A stepper motor hangs from its machine by this cap, which also holds the front bearing. Heights run forward from the joint with the stator; the mounting face is at 17 mm.

- Stator: 48 mm bore, which must centre the cap.
- Bearing: 40 mm across, from 3 to 15 mm, sliding. It carries 349 N sideways and up to 213 N forward.
- Machine: 73 mm recess, 2 mm deep; M6 bolts with 12 mm washers on a 69.6 mm square; frame 86 mm square.
- Shaft: 14 mm.
- Four M4 screws enter from the front at (24.5, 37) and its quarter turns. Their heads are 8 mm across and 3.1 mm high, seat at 12.5 mm and pull 2.5 kN each.
- Windings: an eight-sided ring, 25.5 to 38.6 mm off the axis at its flats and out to 41.7 mm at its corners, 8 mm high. One flat faces each side of the frame.

Torque is 12 N m, the motor weighs 4.5 kg and the rotor's air gap is 0.1 mm. We build 30,000 a year.

Flange, bearing hub and winding room come in one die casting of A380, with machining left for the holes and the faces that locate.

The 47.98 mm spigot and the 40.02 mm pocket are turned together, which protects the 0.1 mm air gap. The 73 mm pilot, 1.6 mm high, is then turned from the finished pocket, so that the shaft runs true to the machine. The pocket's floor stops the outer ring and takes the forward load; a relief frees the inner ring.

The ears are 10 mm thick. Behind them the corners are recessed 7 mm, and 12.4 mm spot faces seat the M6 washers.

Open notches, 11 mm wide and 4.5 mm deep, sink the M4 heads 1.4 mm below the mounting face. Thickened pads behind the notches back the heads, and stay clear of the windings. The shaft hole is 15 mm, a gap of 0.5 mm all round.

The model, in build123d:

```python
"""Front cap."""

from build123d import *

SIDE = 86
FLAT = 57  # between the corner recesses
LOBE_R, RECESS_R = 3, 6
CAP_L, STACK_L = 17, 95
STACK_END = CAP_L + STACK_L
TIE_AT = (24.5, 37)  # one tie screw to a side
TIE_HOLE = 4.5
POLES = 8
BORE = 48
SHOE = 26.5
BEARING_D = 40
BEARING_W = 12
FRONT_BEARING_AT = 115
DRAFT, CORE_DRAFT, PIN_DRAFT, STOCK = 1.2, 2.5, 1.8, 0.5
EDGE_R, ROOT_R = 1.5, 1
WALL, FLOOR, LOBE_CORE = 3.5, 2.5, 4.5
SPIGOT_D, SPIGOT_L, HUB_CLEAR = BORE - 0.02, 2, 0.2  # centres the cap in the stator's bore
POCKET_D, RELIEF_D, RELIEF_DEPTH = BEARING_D + 0.02, 32, 0.5  # the floor bears on the outer ring only
LEAD_W, LEAD_L = 0.3, 0.5  # lead-ins of spigot and pocket
FRONT_POCKET = FRONT_BEARING_AT + BEARING_W - STACK_END
EAR_T, EAR_R = 10, 5
MOUNT_PITCH, MOUNT_HOLE = 69.6, 6.5  # NEMA 34
SPOT_D = 12.4  # clears the blend behind each ear for an M6 washer ISO 7089, flush with the cast face
PILOT_D, PILOT_H = 73, 1.6  # NEMA 34
SHAFT_HOLE = 15
NOTCH_W, NOTCH_DEPTH, NOTCH_R = 11, 4.5, 2  # round the heads of the tie screws
UP = (Align.CENTER, Align.CENTER, Align.MIN)


def extrude_drafted(amount, angle, mode=Mode.ADD):
    """Extrudes the last sketch along z, narrowing by the angle. Its walls stay true planes and cones."""
    prisms = extrude(amount=amount, mode=Mode.PRIVATE).solids()
    start = prisms[0].faces().sort_by(Axis.Z)[0 if amount > 0 else -1].center()
    neutral = Plane(start, z_dir=(0, 0, amount))
    add([prism.draft(prism.faces().filter_by(Plane.XY, reverse=True), neutral, angle) for prism in prisms], mode=mode)


def tie_places(hand=1):
    """The four tie screws as seen from the front, or with hand -1 from the rear."""
    return [Vector(TIE_AT[0], hand * TIE_AT[1]).rotate(Axis.Z, 90 * k) for k in range(4)]


def outline(side=SIDE):
    """The square frame with its four recessed corners."""
    with BuildSketch() as frame:
        RectangleRounded(side, FLAT, LOBE_R)
        RectangleRounded(FLAT, side, LOBE_R)
        fillet(frame.vertices().sort_by_distance((0, 0, 0))[:4], RECESS_R)
    return frame.sketch


def octagon(apothem, mode=Mode.ADD):
    return RegularPolygon(apothem, POLES, major_radius=False, rotation=180 / POLES, mode=mode)


def hub(end):
    """The bearing hub as cast, from the spigot's tip to z = end."""
    with BuildPart() as boss:
        with BuildSketch(Plane.XY.offset(-SPIGOT_L)):
            Circle(SPIGOT_D / 2 + STOCK)
        extrude_drafted(SPIGOT_L + end, -CORE_DRAFT)
    return boss.part


def coil_room(hand):
    """The cored hollow round the hub, and a cored hole in each lobe that has no screw."""
    with BuildPart() as room:
        with BuildSketch(Plane.XY.offset(-STOCK)) as rim:
            octagon(SIDE / 2 - WALL)
            fillet(rim.vertices(), 4)
        extrude_drafted(STOCK + CAP_L - FLOOR, CORE_DRAFT)
        add(hub(CAP_L), mode=Mode.SUBTRACT)
        fillet(room.faces().sort_by(Axis.Z)[-1].edges(), ROOT_R)
        with BuildSketch(Plane.XY.offset(-STOCK)), Locations(*tie_places(-hand)):
            Circle(LOBE_CORE / 2)
        extrude_drafted(STOCK + CAP_L - FLOOR, PIN_DRAFT)
    return room.part


def cored_pocket(depth):
    """The bearing pocket as cast, with the relief under the inner ring."""
    with BuildPart() as pocket:
        with BuildSketch(Plane.XY.offset(-SPIGOT_L)):
            Circle(POCKET_D / 2 - STOCK / 2)
        extrude_drafted(SPIGOT_L + depth - STOCK, CORE_DRAFT)
        fillet(pocket.edges().sort_by(Axis.Z)[-1], ROOT_R)
        with BuildSketch(Plane.XY.offset(depth - STOCK)):
            Circle(RELIEF_D / 2)
        extrude_drafted(STOCK + RELIEF_DEPTH, 30)
    return pocket.part


def turned_seats(depth):
    """What the lathe takes off a cap in one chucking: joint face, spigot and bearing pocket, with their lead-ins."""
    spigot, pocket, tip = SPIGOT_D / 2, POCKET_D / 2, -SPIGOT_L
    with BuildPart() as chips:
        with BuildSketch(Plane.XZ):
            Polygon((spigot, HUB_CLEAR), (spigot, tip + LEAD_L), (spigot - LEAD_W, tip), (SIDE, tip), (SIDE, 0), (SHOE, 0), (SHOE, HUB_CLEAR), align=None)
            Polygon((0, depth), (0, tip), (pocket + LEAD_W, tip), (pocket, tip + LEAD_L), (pocket, depth), align=None)
        revolve(axis=Axis.Z)
    return chips.part


def front_outside():
    """What the cover die forms: flange, pilot and the notches for the screw heads."""
    rim = Vector(TIE_AT[0], SIDE / 2)
    with BuildPart() as notch:
        with BuildSketch(Plane.XY.offset(CAP_L - NOTCH_DEPTH)) as mouth:
            with Locations(rim):
                SlotOverall(2 * (rim.Y - TIE_AT[1]) + NOTCH_W, NOTCH_W, rotation=90)
                Rectangle(2 * NOTCH_W, NOTCH_W, align=(Align.CENTER, Align.MIN))
            fillet(mouth.vertices().sort_by_distance(rim)[:2], NOTCH_R)
        extrude_drafted(NOTCH_DEPTH + STOCK, -CORE_DRAFT)
        fillet(notch.faces().sort_by(Axis.Z)[0].edges(), ROOT_R / 2)
    with BuildPart() as flange:
        with BuildSketch(Plane.XY.offset(-STOCK)):
            RectangleRounded(SIDE, SIDE, EAR_R)
        extrude_drafted(CAP_L + 2 * STOCK, DRAFT)
        with PolarLocations(0, 4):
            add(notch.part, mode=Mode.SUBTRACT)
        fillet(flange.faces().sort_by(Axis.Z)[-1].edges(), EDGE_R)
        with BuildSketch(Plane.XY.offset(CAP_L + STOCK)):
            Circle(PILOT_D / 2 + STOCK)
        extrude_drafted(PILOT_H, CORE_DRAFT)
    return flange.part


def front_casting():
    neck_l = CAP_L - EAR_T
    with BuildPart() as corners:  # recesses behind the ears
        with BuildSketch(Plane.XY.offset(-STOCK)):
            Rectangle(SIDE + 10, SIDE + 10)
        extrude(amount=STOCK + neck_l)
        with BuildSketch(Plane.XY.offset(-STOCK)):
            add(outline(SIDE + STOCK))
        extrude_drafted(STOCK + neck_l, -CORE_DRAFT, mode=Mode.SUBTRACT)
        fillet(corners.faces().sort_by(Axis.Z)[-1].inner_wires()[0].edges(), ROOT_R)
    with BuildPart() as room:  # the hollow, less a pad behind each notch
        add(coil_room(1))
        with BuildSketch(Plane.XY.offset(CAP_L - NOTCH_DEPTH - FLOOR)), Locations(*tie_places()):
            Circle(NOTCH_W / 2 + 2)
        extrude_drafted(NOTCH_DEPTH + FLOOR, -CORE_DRAFT, mode=Mode.SUBTRACT)
    with BuildPart() as casting:
        add([front_outside(), hub(0)])
        add([corners.part, room.part, cored_pocket(FRONT_POCKET)], mode=Mode.SUBTRACT)
        with BuildSketch(Plane.XY.offset(neck_l)), GridLocations(MOUNT_PITCH, MOUNT_PITCH, 2, 2):
            Circle(MOUNT_HOLE / 2 - STOCK / 2)
        extrude_drafted(EAR_T + STOCK, CORE_DRAFT, mode=Mode.SUBTRACT)
        with BuildSketch(Plane.XY.offset(-STOCK)), Locations(*tie_places()):
            Circle(TIE_HOLE / 2 - STOCK / 2)
        extrude_drafted(CAP_L, PIN_DRAFT, mode=Mode.SUBTRACT)
        with BuildSketch(Plane.XY.offset(FRONT_POCKET)):
            Circle(SHAFT_HOLE / 2 - STOCK)
        extrude_drafted(EAR_T, CORE_DRAFT, mode=Mode.SUBTRACT)
    return casting.part


with BuildPart() as cap:
    add(front_casting())
    add(turned_seats(FRONT_POCKET), mode=Mode.SUBTRACT)
    with BuildSketch(Plane.XZ):  # mounting face and pilot
        Polygon((SIDE, CAP_L), (SIDE, 2 * CAP_L), (0, 2 * CAP_L), (0, CAP_L + PILOT_H), (PILOT_D / 2, CAP_L + PILOT_H), (PILOT_D / 2, CAP_L), align=None)
    revolve(axis=Axis.Z, mode=Mode.SUBTRACT)
    Hole(SHAFT_HOLE / 2)
    with GridLocations(MOUNT_PITCH, MOUNT_PITCH, 2, 2):
        Hole(MOUNT_HOLE / 2)
        Cylinder(SPOT_D / 2, CAP_L - EAR_T, align=UP, mode=Mode.SUBTRACT)
    with Locations(*tie_places()):
        Hole(TIE_HOLE / 2)

result = cap.part
```
